- Two nested compression springs close a circuit breaker. This rod keeps them and their sliding cap in line, and lets a fitter lock them compressed while the drive is built.
- Datum: the front face of a steel seat 5 thick. The seat's hole is 8 in diameter and opens to 9 over the last 0.5 at the back. Sizes in mm, forward from the datum.
- Fixed collar: bore 10, from 0 to 5.
- Sliding cap: bore 10. Its mouth is at 6.7 charged and 37.8 discharged. The bore's floor is at 55.7 charged, and can come 1.2 nearer.
- The cap's end wall is 4 thick, with a hole for the locking screw, M5 x 16.
- Loads: 705 N charged, 12.4 off the axis; up to 750 N of pull on the locking screw.
- 12,500 strokes, indoors.
- 4,000 a year.

The cap must stay guided over 31 mm of travel, yet never strike the rod's end. A length of 53 mm leaves 15 mm inside the cap when discharged, and 1.5 mm before its floor at the furthest point.

- The rod is turned from C45 and ground to 9.9 mm, which gives the cap 0.1 mm of play. It stays unhardened, so that its tail can be riveted.
- The tail is 8 mm in diameter and 5 mm long, and flares to 9 mm in the seat's countersink. Under the locking screw's pull the flare is sheared by 750 N / (π x 8 x 0.5 mm²) = 60 MPa.
- The off-axis load tilts the cap with 705 N x 12.4 mm = 8.7 N m. Even if the rod took all of it, the tail would see 8.7 N m / 50 mm³, about 175 MPa.
- The front end has an M5 hole 12 mm deep. In the charged position the screw reaches 9.3 mm into it.

The model, in FreeCAD:

```python
"""Spring guide. A screw M5 x 16 through the cap into its end cages the springs while the frame is built; it comes out once the closing pawl holds them."""

import FreeCAD as App
import Part
from FreeCAD import Vector

slip = 0.2  # play of moulded and cut fits
flare = 0.5  # depth of the countersink that a riveted end fills
lever_thickness = 5
pin_d = 8
guide_d = 10
caging_thread = (5, 12)
guide_length = 53

tapped = True

edge = 0.6
pin_r = pin_d / 2
guide_r = (guide_d - slip / 2) / 2

rivet = Part.makeCone(pin_r + flare, pin_r, flare, Vector(0, 0, -lever_thickness))
pin = Part.makeCylinder(pin_r, lever_thickness - flare, Vector(0, 0, flare - lever_thickness))
body = Part.makeCylinder(guide_r, guide_length - edge)
tip = Part.makeCone(guide_r, guide_r - edge, edge, Vector(0, 0, guide_length - edge))
guide = body.multiFuse([rivet, pin, tip]).removeSplitter()

if tapped:
    guide = guide.cut(Part.makeCylinder(caging_thread[0] / 2, caging_thread[1], Vector(0, 0, guide_length - caging_thread[1])))

result = guide
Part.show(result)
```
